Once a stator's coils are wound, each slot must be closed towards the rotor, and the two coils in it, which belong to different phases, kept apart.
- Datum: the motor's axis. The slot's centre line lies 15 degrees from the centre lines of the teeth on either side. All sizes are in mm.
- Measured along each tooth's line, the insulating liner's lips have their inner faces at 20.2, and the coils begin at 20.7.
- Measured across that line, the liner's side wall is at 3.25 and its lip ends at 4.40.
- Between the coils a lane about 1.2 wide runs down the slot's centre, to the liner's floor at 29.5.
- The liner is 45 long. The part goes in from one end, after winding.
- Up to 680 V between the coils, about 145 °C; resin follows.
- 240,000 a year.

Closing the mouth and parting the phases are two walls that meet, so one T-shaped profile does both. It is drawn in PPSU and sawn to the liner's 45 mm, and it slides in endwise.

The two wings are 0.4 mm thick and lie against the lips, in the 0.5 mm between lips and coils. That leaves them 0.1 to slide. Wings of 0.5 mm would have no play, and a profile that comes out slightly thick would jam or press on the wire. They reach to 3.45 mm from each tooth's line. That laps the lips by 0.95 mm and stays 0.2 clear of the side walls.

The stem is 1.0 mm thick in the 1.2 mm lane, so it has about 0.1 mm on each side to slide. It ends at 29.2 mm, 0.3 short of the liner's floor, and separates the coils over nearly their full depth.

The part carries almost no load, and lips, coils and resin hold it. PET is still solid at 145 °C, but as insulation it is usually rated for only about 130 °C, 15 short of the need. The material is therefore PPSU, which is rated for about 160 °C; how that ages in the resin must be tested.

The model, in FreeCAD:

```python
"""Slot wedge, drawn in PPSU."""

import math
import FreeCAD as App
import Part
from FreeCAD import Vector

TEETH = 12
SHEET = 0.35
SHEETS = 120
STACK = SHEET * SHEETS
TOOTH_W = 5.5
TOOTH_TIP = 19.7
LINER_T = 0.5
LINER_R = 0.2
LINER_OVER = 1.5
WING_T, STEM_T, STEM_END = 0.4, 1, 29.2  # slot wedge: its wings lap the liner's lips, 0.1 clear of the coils, its stem parts the two phases


def slope(length, degrees):
    return length * math.tan(math.radians(degrees))


HALF_PITCH = 180 / TEETH


def from_tooth(along, across):
    """A point of the slot that lies along X, measured from the tooth below it."""
    point = App.Rotation(Vector(0, 0, 1), -HALF_PITCH).multVec(Vector(along, across, 0))
    return point.x, point.y


def wedge_points():
    """The wedge's section: two wings between the liner's lips and the coils, and a stem down the lane between the coils."""
    front, back, end = TOOTH_TIP + LINER_T, TOOTH_TIP + LINER_T + WING_T, TOOTH_W / 2 + LINER_T + LINER_R
    x, y = from_tooth(back, end)
    side = [from_tooth(front, end), (x, y), (x + slope(-STEM_T / 2 - y, HALF_PITCH), -STEM_T / 2), (STEM_END, -STEM_T / 2)]
    return [from_tooth(front, slope(front, HALF_PITCH)), *side, *[(x, -y) for x, y in reversed(side)]]


points = [Vector(x, y, 0) for x, y in wedge_points()]
section = Part.Face(Part.makePolygon(points + points[:1]))
wedge = section.extrude(Vector(0, 0, STACK + 2 * LINER_OVER))

result = wedge
Part.show(result)
```
